The suction nozzle of a street sweeper hangs from one crosspiece: this part. Datum: its own middle, 128 mm above the road.

Two 10 mm stainless end plates, which carry the nozzle's links, face it 200 mm to each side. The nozzle's two 5 mm side walls cross it from 72 to 77 mm each side of the middle, and reach down to 90 mm below it. The nozzle's roof passes 25 mm below the datum and rises 30° to the rear. Two lugs on the rear face, one each side of a line 122 mm to the left, take a 500 N lifting rod 90 mm behind the datum.

If a side wall catches on an edge, the vehicle pulls with 1.2 kN. Wet grit, leaves and winter salt reach every face. All neighbours are stainless and welded. 100 a year.

It is bent by the drag and twisted too, because the walls catch 90 mm below it, so a closed section is right. I choose 30 x 30 x 3 square tube in stainless 304, which suits the salt and welds to its neighbours. Its rounded rear edge clears the nozzle's sloping roof by 3 mm.

A catch on one wall pulls 125 mm in from an end plate: 1,200 N x 125 x 275/400 = 103 N m on 2.4 cm³, about 43 MPa. The twist is 1,200 N x 90 mm = 108 N m, at most 25 MPa of shear. The lifting rod asks for less than that.

The tube is sawn square to 400 mm and fits between the end plates, which close it. One 4.5 mm hole at mid-length, in the underside, vents it for welding and lets water out later.

The model, in FreeCAD:

```python
"""Nozzle beam, drawn along z with its middle at the origin: x points forward, y up and z to the right."""

import FreeCAD as App
import Part
from FreeCAD import Vector

TUBE, TUBE_WALL, TUBE_R, VENT = 40, 3, 5, 4.5
RAIL_Y = 230
RAIL_IN = RAIL_Y - TUBE / 2
NOZZLE_END_T = 10
NOZZLE_BEAM = 30


def rounded_bar(z0, z1, w, h, r):
    bar = Part.makeBox(w, h, z1 - z0, Vector(-w / 2, -h / 2, z0))
    corners = [e for e in bar.Edges if abs(e.CenterOfMass.z - (z0 + z1) / 2) < 1e-6]
    return bar.makeFillet(r, corners)


def tube(z0, z1, w=TUBE, h=TUBE, wall=TUBE_WALL):
    outside = rounded_bar(z0, z1, w, h, TUBE_R)
    inside = rounded_bar(z0, z1, w - 2 * wall, h - 2 * wall, TUBE_R - wall)
    return outside.cut(inside)


part = tube(NOZZLE_END_T - RAIL_IN, RAIL_IN - NOZZLE_END_T, NOZZLE_BEAM, NOZZLE_BEAM)
vent = Part.makeCylinder(VENT / 2, NOZZLE_BEAM, Vector(0, -NOZZLE_BEAM, 0), Vector(0, 1, 0))

result = part.cut(vent)
Part.show(result)
```
